The front of our UV cabinet is glazed in two halves. This part is the outer pane of the fixed upper half. Users look through it, it braces the side walls, and the 2.6 kg lower door hangs from it.

A 3 mm liner lies between it and the wall edges, which lean back 9°. In mm, X is from the centre and Y up the slope from the hinge line.

- Lower door: top edge at Y −0.15. Stray UV allows a 0.3 gap.
- Two hinges: M5 studs at X ±226, ±240, Y 11.
- Aluminium ceiling: flange 9 in front of the wall edges, M4 screws at X 0, ±250, Y 297. Its bend starts at Y 312.
- Corner brackets, inside radius 2, wrap the walls' outer faces at X ±366. Each has an M5 stud through the pane at X ±341, Y 26, and another that enters the wall sideways. They go on after the pane.

It is wiped with 70% ethanol at 5 to 40 °C. We build 600 a year.

Polycarbonate suits a pane that must be clear, stop stray 254 nm light and take ethanol, which crazes acrylic. It is routed from masked sheet, because a laser chars polycarbonate this thick.

The ceiling's flange leaves 9 mm, and the liner takes 3, so the sheet is 6 mm. The door's 26 N on four hinge studs bears on it with only 26 / (4 x 5 x 6) = 0.2 MPa.

The pane is 727 mm wide. That keeps each side edge 2.5 mm inside the wall's outer face, clear of the corner bracket's 2 mm radius. It runs from Y 0.15, for the 0.3 mm gap, to Y 311, just below the ceiling's bend.

A corner bracket has to move sideways to enter the wall, so its hole is a 5.5 mm slot, open at the pane's side edge.

The other holes are also 5.5 mm. Round the M4 screws that leaves 0.75 mm all round. From 20 to 40 °C the pane outgrows the aluminium by 47 x 10⁻⁶ x 20 x 250 = 0.24 mm at the outer screws.

The model, in OpenSCAD:

```openscad
// Upper leaf.

$fn = 96;

PANE = 6;
CLEAR_M5 = 5.5;
DOOR_HALF = 363.5;
UPPER_H = 311;
LEAF_GAP = 0.15;
LEAF_R = 3;
HINGE_X = 233;
HINGE_STUD = [7, 11];
CORNER_Y = 26;
CORNER_LEG = 34;
CORNER_STUD_AT = [341, -16];
THUMB_SCREWS = [for (x = [-250, 0, 250]) [x, UPPER_H - 14]];
HINGE_HOLES = [for (s = [-1, 1], t = [-1, 1]) [s * HINGE_X + t * HINGE_STUD[0], HINGE_STUD[1]]];
CORNER_HOLES = [for (s = [-1, 1]) [s * CORNER_STUD_AT[0], CORNER_Y]];

module outline() {
    offset(r = LEAF_R)
        translate([-DOOR_HALF + LEAF_R, LEAF_GAP + LEAF_R])
            square([2 * (DOOR_HALF - LEAF_R), UPPER_H - LEAF_GAP - 2 * LEAF_R]);
}

// a corner bracket's stud slides in from the side
module slot(at) {
    hull()
        for (x = [0, sign(at[0]) * CORNER_LEG])
            translate([at[0] + x, at[1]])
                circle(d = CLEAR_M5);
}

linear_extrude(height = PANE)
    difference() {
        outline();
        for (p = concat(HINGE_HOLES, THUMB_SCREWS))
            translate(p)
                circle(d = CLEAR_M5);
        for (p = CORNER_HOLES)
            slot(p);
    }
```
